Eighteen tapered rollers circle between the two rings of an axle bearing. One piece must space them evenly and keep them on the inner ring when the outer ring is off. Heights are from the outer ring's back face.

- Roller axes: 19.26° to the bearing's axis, meeting on it 56.92 mm below the datum.
- Rollers: 5.96 mm diameter at 62.3 mm from that apex, 7.5 mm at 78.4 mm.
- Outer ring: 22° cone from the same apex, up to 16.67 mm height.
- Inner ring: 38.0 mm diameter up to 2.1 mm height; 51 mm from 17.6 to 21.4 mm.
- The inner ring goes in last, from above. The rollers must then stand 1.15 mm further out than in use; afterwards they must not be able to.
- Touch neither ring; let gear oil through, up to 110 °C.
- Yearly need: 200,000.

Letting the inner ring in and then trapping the rollers needs a piece that changes size once. Soft DC01 sheet, 1.25 mm thick, can do that. It is blanked, drawn 0.7 mm wider a side, pierced, coined, turned at the rim, tumbled and oiled. A die closes it when the inner ring is in.

The wall lies 0.7 mm outside the roller axes, where the gaps between rollers are wider. It clears the outer ring by about 1 mm. The flange's 39.6 mm bore leaves 0.8 mm to the inner ring, enough for oil.

The window flanks slope at 20° and narrow outward, with 0.1 mm of play each. A roller lifts 0.1 / sin 20° = 0.3 mm, or 0.6 mm with the cage off centre, well short of 1.15 mm. Below the large ring, out of the coining punch's reach, the closed cage's windows are 7.6 mm wide, clear of the roller. The bars there are still about 1.3 mm wide at mid-sheet.

The part in FreeCAD (millimetres):

```python
"""Cage."""

import FreeCAD as App
import Part
from FreeCAD import Vector
from math import atan2, cos, degrees, radians, sin, tan

BORE = 30.162  # shaft seat, ABMA 19.2 inch series
OUTSIDE = 64.292  # housing seat, ABMA 19.2 inch series
ROLLERS = 18
ROLLER_D = 7.5
PITCH_D, ROLLER_TOP = 51.8, 17.2  # the circle through the middles of the large ends, and its height
ROLLER_L = 16.2  # rates the bearing at 63 kN static (ISO 76) and 50 kN dynamic (ISO 281)
CUP_ANGLE = 22  # contact angle
TAPER = degrees(atan2(sin(radians(CUP_ANGLE)), PITCH_D / ROLLER_D + cos(radians(CUP_ANGLE))))  # half angle of a roller
AXIS_ANGLE = CUP_ANGLE - TAPER
LARGE_END = ROLLER_D / 2 / sin(radians(TAPER))  # from the apex
SMALL_END = LARGE_END - ROLLER_L
APEX_Z = ROLLER_TOP - LARGE_END * cos(radians(AXIS_ANGLE))
SHEET = 1.25
CAGE_OFFSET = 0.7  # the wall lies so far outside the roller axes
CAGE_RIM, RIM_CORNER = 3, 0.2  # it stands so far beyond the rollers' large ends
FLANGE_Z, FLANGE_BORE, FLANGE_BEND = 0.2, 39.6, 1.25
WINDOW_SILL, WINDOW_TOP = FLANGE_Z + SHEET + 0.05, ROLLER_TOP  # the windows are cut between these heights
WINDOW_CORNER, END_PLAY = 0.65, 0.15  # the play lies between a roller's small end and a seat coined into the sill
BAR_SLOPE, BAR_PLAY = 20, 0.1  # the coined flanks that guide a roller, and its play at each
BAR_LAND = 1.45  # so far outside the roller's axis the slope ends, and the edge stays as it was cut
BAR_SWELL, SWELL_RAMP = 0.5, 1.6  # the metal that coining displaces raises the inner face of a bar
RELIEF_H, RUN_OUT = 4.6, 1  # the slopes run out below the large ring; there the window is cut wider than the roller


def on_cone(angle, along, out=0):
    """Radius and height of a point so far from the apex on the cone of that half angle, and so far outside it."""
    a = radians(angle)
    return along * sin(a) + out * cos(a), APEX_Z + along * cos(a) - out * sin(a)


def at_height(angle, z, out=0):
    """The same for the point at height z."""
    return (z - APEX_Z) * tan(radians(angle)) + out / cos(radians(angle)), z


def both_sides(side):
    return side + [(-x, y) for x, y in side[::-1]]


def rounded(points, radii):
    """A closed wire through the points, with a radius at each; 0 leaves the corner sharp."""
    arcs = []
    for i, (point, radius) in enumerate(zip(points, radii)):
        back = (points[i - 1] - point).normalize()
        ahead = (points[(i + 1) % len(points)] - point).normalize()
        half = back.getAngle(ahead) / 2
        reach = radius / tan(half)
        middle = point + (back + ahead).normalize() * (radius / sin(half) - radius)
        arcs.append((point + back * reach, middle, point + ahead * reach))
    edges = []
    for i, (start, middle, end) in enumerate(arcs):
        edges.append(Part.LineSegment(arcs[i - 1][2], start).toShape())
        if radii[i]:
            edges.append(Part.Arc(start, middle, end).toShape())
    return Part.Wire(edges)


def window_outline(points):
    """A window's outline with rounded corners."""
    return rounded(points, [WINDOW_CORNER] * len(points))


def window_side(along, out):
    """Half the width of a cage window between its slopes. It narrows outward, and so holds its roller in."""
    slope = radians(BAR_SLOPE)
    return ((SMALL_END + along) * tan(radians(TAPER)) + BAR_PLAY) / cos(slope) - out * tan(slope)


def window_edge():
    """One side of a window as it is cut, from the flange to the large ring: half width and height of each corner."""
    shoulder = WINDOW_TOP - RELIEF_H
    start = on_cone(AXIS_ANGLE, SMALL_END, BAR_LAND)[1]
    land = [(window_side((z - start) / cos(radians(AXIS_ANGLE)), BAR_LAND), z) for z in (WINDOW_SILL, shoulder - RUN_OUT)]
    return land + [((ROLLER_D + BAR_PLAY) / 2, z) for z in (shoulder, WINDOW_TOP)]


def cage_window():
    """The room of the first roller's window: what the punch cuts out, and what the coining die presses back."""
    outline = window_outline([Vector(x, -BORE / 2, z) for x, z in both_sides(window_edge())])
    punched = Part.Face(outline).extrude(Vector(0, -(OUTSIDE - BORE) / 2, 0))
    outlines = []
    for out in (CAGE_OFFSET - SHEET, CAGE_OFFSET + 2 * SHEET):
        side = [(window_side(z, out), z) for z in (-END_PLAY, ROLLER_L - RELIEF_H + RUN_OUT)]
        points = []
        for x, along in both_sides(side):
            r, z = on_cone(AXIS_ANGLE, SMALL_END + along, out)
            points.append(Vector(x, -r, z))
        outlines.append(window_outline(points))
    coined = Part.makeLoft(outlines, True, True)
    return punched.fuse(coined)


def cage_wall(depth):
    """The corner at the flange and the edge of the rim, so deep in the sheet from its inside."""
    out = CAGE_OFFSET + depth
    return at_height(AXIS_ANGLE, FLANGE_Z + SHEET - depth, out), on_cone(AXIS_ANGLE, LARGE_END + CAGE_RIM, out)


def bar_swell():
    """The inner face of a bar where it is coined, from the flange upward."""
    low, high = FLANGE_Z + SHEET + FLANGE_BEND, WINDOW_TOP - RELIEF_H
    steps = (low, 0), (low + SWELL_RAMP, BAR_SWELL), (high - RUN_OUT, BAR_SWELL), (high, 0)
    return [at_height(AXIS_ANGLE, z, CAGE_OFFSET - swell) for z, swell in steps]


(knee, inner_rim), (heel, outer_rim) = cage_wall(0), cage_wall(SHEET)
flange_edge = (FLANGE_BORE / 2, heel[1])
corners = [
    (flange_edge, 0),
    (heel, FLANGE_BEND + SHEET),
    (outer_rim, RIM_CORNER),
    (inner_rim, RIM_CORNER),
    *[(point, 0) for point in bar_swell()[::-1]],
    (knee, FLANGE_BEND),
    ((FLANGE_BORE / 2, knee[1]), 0),
]
# the section lies in the middle of the first window, so the seam crosses no bar
section = rounded([Vector(0, -r, z) for (r, z), _ in corners], [radius for _, radius in corners])
cage = Part.Face(section).revolve(Vector(0, 0, 0), Vector(0, 0, 1), 360)

window = cage_window()
for k in range(ROLLERS):
    cage = cage.cut(window.rotated(Vector(0, 0, 0), Vector(0, 0, 1), k * 360 / ROLLERS))

result = cage
Part.show(result)
```
